Middle stage of a toy's gear train: it takes the drive from one 12-tooth pinion and hands it to a 36-tooth wheel, slowing it 3:1 on each side. All teeth are module 0.5, 20 degrees. Heights are along its axle from the left seat.

- Fixed 2 mm steel axle; seats at 0 and 7.3 mm.
- Driving pinion: 12 mm to one side, from 3.7 mm upward. Above it a crown's teeth begin at 8.1 mm.
- Driven wheel: 12 mm to the other side, from 0.7 to 2.9 mm. Its 4.2 mm hub goes on up to 7.1 mm.
- 780 rpm, 9 mN m in use and 23 mN m when the clutch slips dry.
- Tooth forces must not open the meshes.
- Quantity: 100,000 a year.

Both reductions are fixed, so the piece is a 36-tooth wheel with a 12-tooth pinion below it. Moulding them together in acetal carries the torque without a joint and gives a bearing that runs on the steel axle.

The pinion is the loaded end. 23 mN m at a 3 mm radius is 7.7 N, and over the driven wheel's 2.2 mm width that bends a tooth with 7.7 / (2.2 x 0.5 x 0.245) = 29 MPa, which acetal bears for the short slips of a clutch.

The pinion runs from 0.2 to 4.2 mm and the wheel from 4.2 to 6.7 mm. The wheel so passes 1.3 mm above the driven wheel and 1.4 mm below the crown's teeth. Its tips clear the neighbour's hub by 12 - 9.5 - 2.1 = 0.4 mm.

A short hub ends 0.2 mm from the upper seat, so only a small ring can rub. The bore is 2.1 mm: 0.1 mm of play keeps the meshes closed.

The model, in CadQuery:

```python
"""Second gear. Its axle is the y axis: up is +y, and the left seat lies at y = 0.6."""

import math
import cadquery as cq


def turned(angle, length=1.0):
    """The place that lies length away from the origin at that angle."""
    return length * math.cos(math.radians(angle)), length * math.sin(math.radians(angle))


MODULE, PRESSURE_ANGLE, BACKLASH = 0.5, 20, 0.06
SMALL_TEETH = 12
WHEEL_TEETH = 36
AXLE_D = 2
GEAR_PLAY = 0.1
SECOND_WHEEL_Y, SECOND_PINION_Y = (4.8, 7.3), 0.8
HUB_Y = 7.7
HUB_D = 4.2
DRAFT = 0.7
LEAD = 0.3


def side_plane(y):
    """The side view at y, facing up the axle."""
    return cq.Workplane("ZX", origin=(0, y, 0))


def toothed(teeth, y0, y1):
    """Involute teeth from y0 to y1; one points to +x."""
    pitch_r = MODULE * teeth / 2
    base, tip, root = pitch_r * turned(PRESSURE_ANGLE)[0], pitch_r + MODULE, pitch_r - 1.3 * MODULE

    def involute(r):
        a = math.acos(min(base / r, 1))
        return math.tan(a) - a

    def half(r):
        return math.degrees((math.pi * MODULE / 2 - BACKLASH) / (2 * pitch_r) + involute(pitch_r) - involute(r))

    outline = side_plane(y0).moveTo(*turned(-half(base), root))
    for k in range(teeth):
        at = 360 * k / teeth
        outline = (
            outline
            .lineTo(*turned(at - half(base), base))
            .threePointArc(turned(at - half(pitch_r), pitch_r), turned(at - half(tip), tip))
            .lineTo(*turned(at + half(tip), tip))
            .threePointArc(turned(at + half(pitch_r), pitch_r), turned(at + half(base), base))
            .lineTo(*turned(at + half(base), root))
        )
        if k < teeth - 1:
            outline = outline.lineTo(*turned(at + 360 / teeth - half(base), root))
    return outline.close().extrude(y1 - y0)


wheel_y = SECOND_WHEEL_Y
pinion_y = SECOND_PINION_Y
bore_r = (AXLE_D + GEAR_PLAY) / 2

wheel = toothed(WHEEL_TEETH, *wheel_y)
pinion = toothed(SMALL_TEETH, pinion_y, wheel_y[0])
hub = side_plane(wheel_y[1]).circle(HUB_D / 2).extrude(HUB_Y - wheel_y[1], taper=DRAFT)

# A bore whose mouth at the pinion has a lead-in.
socket = (
    cq.Workplane("XY")
    .polyline([
        (0, pinion_y),
        (bore_r + LEAD, pinion_y),
        (bore_r, pinion_y + LEAD),
        (bore_r, HUB_Y),
        (0, HUB_Y),
    ])
    .close()
    .revolve(360, (0, 0, 0), (0, 1, 0))
)

result = wheel.union(pinion).union(hub).cut(socket)
```
